An underwater vehicle carries a sample tray in a drawer, and a robot arm pulls at it. This part closes one end of the tray and gives the arm something to hold. The tray is a folded trough of 3 mm aluminium sheet, 600 mm wide and 190 mm high outside. Measured from the middle of its floor's underside, two 15 mm square posts stand in its corners, centred 289.5 mm to each side. Each has M6 threads at heights 20, 60, 100, 140 and 180 mm. The arm's finger tips are 22 mm wide and pull with up to 440 N in any direction. There is free room to 320 mm above the floor, where a suction hose crosses the tray. It works in sea water. Quantity: four a year.

A flat plate does both jobs, so the handle is cut in one with the wall. It is 6 mm 5052-H32, which stands up well to sea water, cut by laser and anodised.

The wall is 600 × 190 mm with ten 6.6 mm holes for the posts' screws. A 90 mm disc rises from its top edge, centred 220 mm up and 100 mm off the middle, with a 48 mm hole. The hole takes a 22 mm finger with 13 mm to spare on each side, and leaves a ring 21 mm wide.

A pull square to the plate at the ring's top bends it most beside the hole, 60 mm lower, where 47 mm of width is left: 440 × 60 / (47 × 6² / 6) = 94 MPa. That is about 60% of the sheet's least yield, 160 MPa in this temper.

The part in CadQuery (millimetres):

```python
"""Tray end, drawn lying flat: x runs across the tray and y up it, from the middle of its floor's underside; z is the plate's thickness."""

import cadquery as cq

SIDES = (1, -1)
CLEAR = {3: 3.4, 6: 6.6, 8: 9, 10: 11, 12: 13.5, 16: 17.5, 20: 22}
DRAWER_W = 600
TRAY_H = 190
TRAY_T = 3
TRAY_POST = 15
TRAY_POST_SCREWS = range(20, 181, 40)

TRAY_END_T, TRAY_EYE, TRAY_POST_X = 6, (100, TRAY_H + 30), DRAWER_W / 2 - TRAY_T - TRAY_POST / 2
TRAY_END_HOLES = [(s * TRAY_POST_X, z) for s in SIDES for z in TRAY_POST_SCREWS]

eye = cq.Workplane("XY").center(*TRAY_EYE).circle(90 / 2).extrude(TRAY_END_T)

result = (
    cq.Workplane("XY")
    .center(0, TRAY_H / 2)
    .rect(DRAWER_W, TRAY_H)
    .extrude(TRAY_END_T)
    .edges("|Z")
    .fillet(5)
    .union(eye)
    .faces(">Z")
    .workplane(origin=(0, 0, 0))
    .pushPoints([TRAY_EYE])
    .hole(48)  # a handle for the jaws
    .faces(">Z")
    .workplane(origin=(0, 0, 0))
    .pushPoints(TRAY_END_HOLES)
    .hole(CLEAR[6])
)
```
